Background: a flail rotor on a slope mower needs a cover that also ties its head together and takes the lifting force.

Datum: the head's pivot axis; u forward, v up, head level, in mm.
- Side plates stand 816 apart, inside to inside.
- Rotor axis at (285, -123), sliding 4 back and 10 forward. Blade tips sweep a radius of 154; keep at least 25 clear.
- Two pivot arms are welded on at the rear: against an upright face at u 86, from v -112 to 18, and on a level face at v 18, from u 86 to 146.
- The lift bracket sits over a 45 degree knee at (206, 74). Its four M10 bolts are at (183, 51) and (240, 74), 46 either side of the middle. It pulls rearward with 5 kN.
- A chain carrier rests on a level face at v -46, between u 490 and 506.
- Stones strike it from inside.
- Yearly need: 300.

The faces for arms, bracket and chain carrier already describe a folded profile, so the hood is one sheet, laser cut and bent six times. A welded-up cover would put seams where stones strike.

I use 3.42 mm S355 for the stones and the bracket's 5 kN. The folds run the full 816 mm and make the sheet stiff across the head.

Between the fixed faces, the top lies level at v 74 and the front slopes down to the lip. The sheet's tightest place is that slope with the rotor fully forward: 30 mm from the blade tips. The top keeps nearly 40 mm.

The rear wall goes down to v -153, below the rotor's axis, and ends in an 18 mm hem turned backward. It stiffens the free edge and stays away from the blades. Four 11 mm holes take the bracket's bolts. The sheet alone is thin for that pull, so the bolts should clamp a spreader inside. With a 6.35 mm spreader, washers, locknuts and the ends of M10 x 30 bolts on the inside would come to 20 mm from the blade tips with the rotor fully back, 5 too near. So the bolts must go in from inside, with plain hex heads 6.4 mm high against the spreader and the nuts on the bracket; that keeps 27 mm.

The part in FreeCAD (millimetres):

```python
"""Hood. A hem stiffens its rear edge."""

import math
import FreeCAD as App
import Part
from FreeCAD import Vector

T2 = 1.9
T3 = 3.04
T4 = 3.42
T5 = 4.76
T6 = 6.35
BEND_R = {T2: 2, T3: 3.5, T4: 3.5, T5: 5, T6: 6.5}
CLEAR = {3: 3.4, 4: 4.5, 6: 6.6, 8: 9, 10: 11, 12: 13.5, 16: 17}
HEAD_Y = 408
HOOD = ((86, -153), (86, 18), (150, 18), (206, 74), (373, 74), (477, -46), (506, -46))
HOOD_HEM = 18
LIFT_BOLT_Y = 46
LIFT_BOLTS = (((183, 51), 135), ((240, 74), 90))  # place on the hood, and the way that it faces


def polar(r, angle, centre=(0, 0)):
    return centre[0] + r * math.cos(math.radians(angle)), centre[1] + r * math.sin(math.radians(angle))


def heading(p, q):
    return math.degrees(math.atan2(q[1] - p[1], q[0] - p[0]))


def turns(points):
    """How far a line through the points turns to the left at each inner one."""
    return [(heading(b, c) - heading(a, b) + 180) % 360 - 180 for a, b, c in zip(points, points[1:], points[2:])]


def beside(points, gap):
    """The same line, moved gap to its left."""
    ways = [heading(p, q) for p, q in zip(points, points[1:])]
    inner = [polar(gap / math.cos(math.radians(turn / 2)), way + turn / 2 + 90, p) for p, way, turn in zip(points[1:], ways, turns(points))]
    return [polar(gap, ways[0] + 90, points[0]), *inner, polar(gap, ways[-1] + 90, points[-1])]


def outline(*corners):
    """A face through corners (x, y) or (x, y, radius)."""
    points = [Vector(c[0], c[1], 0) for c in corners]
    edges, ends = [], []
    for i, corner in enumerate(corners):
        p = points[i]
        if len(corner) == 2:
            ends.append((p, p))
            continue
        radius = corner[2]
        back = (points[i - 1] - p).normalize()
        ahead = (points[(i + 1) % len(points)] - p).normalize()
        half = back.getAngle(ahead) / 2
        start = p + back * (radius / math.tan(half))
        end = p + ahead * (radius / math.tan(half))
        middle = p + (back + ahead).normalize() * (radius / math.sin(half) - radius)
        edges.append(Part.Arc(start, middle, end).toShape())
        ends.append((start, end))
    for (_, p), (q, _) in zip(ends, ends[1:] + ends[:1]):
        edges.append(Part.LineSegment(p, q).toShape())
    return Part.Face(Part.Wire(Part.sortEdges(edges)[0]))


def folded(points, t, r=None):
    """The section of a bent sheet, whose metal lies to the left of the points."""
    r, other, bends = r or BEND_R[t], beside(points, t), turns(points)
    near = [(*p, r + t * (turn > 0)) for p, turn in zip(points[1:], bends)]
    far = [(*p, r + t * (turn < 0)) for p, turn in zip(other[1:], bends)]
    return outline(points[0], *near, points[-1], other[-1], *far[::-1], other[0])


def lift_bolt_holes():
    """The holes for the lift bracket's bolts, through the hood's outer face."""
    holes = []
    for spot, way in LIFT_BOLTS:
        out = Vector(*polar(1, way), 0)
        for z in (-LIFT_BOLT_Y, LIFT_BOLT_Y):
            holes.append(Part.makeCylinder(CLEAR[10] / 2, 3 * T4, Vector(*spot, z) + out * T4, out * -1))
    return holes


rear, low = HOOD[0][0], HOOD[0][1] + T4
section = folded([*HOOD[:0:-1], (rear, low), (rear - HOOD_HEM, low)], T4)
hood = section.translated(Vector(0, 0, -HEAD_Y)).extrude(Vector(0, 0, 2 * HEAD_Y))
for hole in lift_bolt_holes():
    hood = hood.cut(hole)

result = hood
Part.show(result)
```
